- One sheet of a servo motor's stator core, 42 mm long. The core is also the motor's outer wall.
- Outline shared with the end shields: 155 square, flats 76 between sharp corners, R8; corner hollows with 27° flanks, R15.
- Rotor: eight poles, 86 mm over its sleeve; 0.5 mm air gap.
- Twelve coils, one round each tooth, wound through the slot mouths by a 2.8 mm needle. Each tooth carries up to 0.85 mWb, at up to 300 Hz.
- Shields centre on the core with four segments, radius 67.5 to 69.98 and 7 wide, in line with M6 tie screws at (69.5, −33.2), every 90°.
- Two 4 mm spring pins at (±72.5, 16) must earth every sheet.
- 840,000 a year at 84 a motor.

At 300 Hz solid iron would overheat, so the core is built from 0.5 mm M400-50A with an insulating coat. A progressive die suits 840,000 sheets. Its last station dots them with adhesive and stacks them.

The bore is 87 mm for the air gap. Parallel teeth 13.5 mm wide carry 0.85 mWb / (13.5 × 42 mm × 0.97) = 1.55 T. The slots end flat at 61.8 mm from the axis, which leaves 11.6 mm of iron at the corner hollows, more than half a tooth. Their mouths are 3.5 mm wide, so the 2.8 mm needle passes.

The four windows for the shields' segments are punched in one stroke with the bore. The shields, and so the bearings, then centre on the bore itself. Each window is 0.6 mm wider on either side than its segment, so only the 140 mm arc guides. The strip is coated before punching, so cut edges stay bare and the pins touch metal in every sheet.

The part in CadQuery (millimetres):

```python
"""Stator lamination. The windows of the register are punched in one stroke with the bore."""

import math
import cadquery as cq

HALF = 77.5  # half the square
LOBE_HALF = 38
FLANK_ANGLE = 27  # the hollows take an M10 cap screw on its washer of 18 (ISO 7092)
LOBE_R = 8
HOLLOW_R = 15
CORNER = (HALF - LOBE_R, 33.2)  # a screw in the corner of a lobe
REGISTER_D = 140
REGISTER_W = 7
WINDOW_PLAY = 0.6
LUG_AT = 67.5
LUG_ANGLE = -math.degrees(math.atan2(CORNER[1], CORNER[0]))
DOWEL_X = 72.5
DOWEL_D = 4
SHEET_T = 0.5
BORE_D, TEETH, TOOTH_W = 87, 12, 13.5
SLOT_MOUTH, SHOE_AT, SLOT_FLOOR, SLOT_R = 3.5, 46, 61.8, 0.75
HALF_PITCH = 180 / TEETH
CLEAR = {2.5: 2.9, 3: 3.4, 4: 4.5, 5: 5.5, 6: 6.6}


def polar(radius, angle):
    return radius * math.cos(math.radians(angle)), radius * math.sin(math.radians(angle))


def turned_by(point, angle):
    c, s = polar(1, angle)
    return point[0] * c - point[1] * s, point[0] * s + point[1] * c


QUARTERS = (0, 90, 180, 270)
TIE_SCREWS = [turned_by((CORNER[0], -CORNER[1]), a) for a in QUARTERS]
STACK_DOWELS = [(DOWEL_X, 16), (-DOWEL_X, 16)]


def from_axis(edge):
    return math.hypot(edge.Center().x, edge.Center().y)


def lobes():
    """The body: a square whose corners are hollowed for the mounting bolts."""
    slope = math.tan(math.radians(FLANK_ANGLE))
    hollow = (LOBE_HALF + HALF * slope) / (1 + slope)
    corners = [turned_by(p, a) for a in QUARTERS for p in ((HALF, -LOBE_HALF), (HALF, LOBE_HALF), (hollow, hollow))]
    hollow_limit = math.hypot(hollow, hollow) + 1
    return (
        cq.Workplane("XY")
        .polyline(corners)
        .close()
        .extrude(SHEET_T)
        .edges("|Z")
        .filter(lambda e: from_axis(e) > hollow_limit)
        .fillet(LOBE_R)
        .edges("|Z")
        .filter(lambda e: from_axis(e) < hollow_limit)
        .fillet(HOLLOW_R)
    )


def beside_tooth(along, across):
    """A point given along and across a tooth, as it lies in the slot on the x axis."""
    return turned_by((along, across), -HALF_PITCH)


def slot_side():
    """Corners of one flank of the slot on the x axis: under the shoe, and on the flat floor."""
    c, s = polar(1, HALF_PITCH)
    across = TOOTH_W / 2
    return [beside_tooth((x - across * s) / c, across) for x in (SHOE_AT, SLOT_FLOOR)]


def both_sides(side):
    return [*side, *[(x, -y) for x, y in reversed(side)]]


def slots():
    """Twelve half-closed slots between parallel teeth; a tooth stands on the x axis."""
    slot = (
        cq.Workplane("XY")
        .polyline(both_sides([(BORE_D / 2 - 2, -SLOT_MOUTH / 2), (SHOE_AT, -SLOT_MOUTH / 2), *slot_side()]))
        .close()
        .extrude(SHEET_T)
        .edges("|Z")
        .filter(lambda e: e.Center().x > SHOE_AT + 1)
        .fillet(SLOT_R)
        .edges("|Z")
        .filter(lambda e: abs(e.Center().x - SHOE_AT) < 0.1)
        .fillet(0.3)
        .val()
    )
    return cq.Workplane("XY").polarArray(0, HALF_PITCH, 360, TEETH).eachpoint(lambda loc: slot.moved(loc), True)


def register_windows():
    inner = LUG_AT - WINDOW_PLAY
    half_width = REGISTER_W / 2 + WINDOW_PLAY
    outer = math.sqrt((REGISTER_D / 2) ** 2 - half_width**2)
    window = (
        cq.Workplane("XY")
        .moveTo(inner, -half_width)
        .lineTo(outer, -half_width)
        .threePointArc((REGISTER_D / 2, 0), (outer, half_width))
        .lineTo(inner, half_width)
        .close()
        .extrude(SHEET_T)
        .edges("|Z")
        .fillet(0.5)
        .val()
    )
    return cq.Workplane("XY").polarArray(0, LUG_ANGLE, 360, 4).eachpoint(lambda loc: window.moved(loc), True)


result = (
    lobes()
    .cut(cq.Workplane("XY").circle(BORE_D / 2).extrude(SHEET_T))
    .cut(slots())
    .cut(register_windows())
    .pushPoints(TIE_SCREWS)
    .circle(CLEAR[6] / 2)
    .cutBlind(SHEET_T)
    .pushPoints(STACK_DOWELS)
    .circle(DOWEL_D / 2)
    .cutBlind(SHEET_T)
)
```
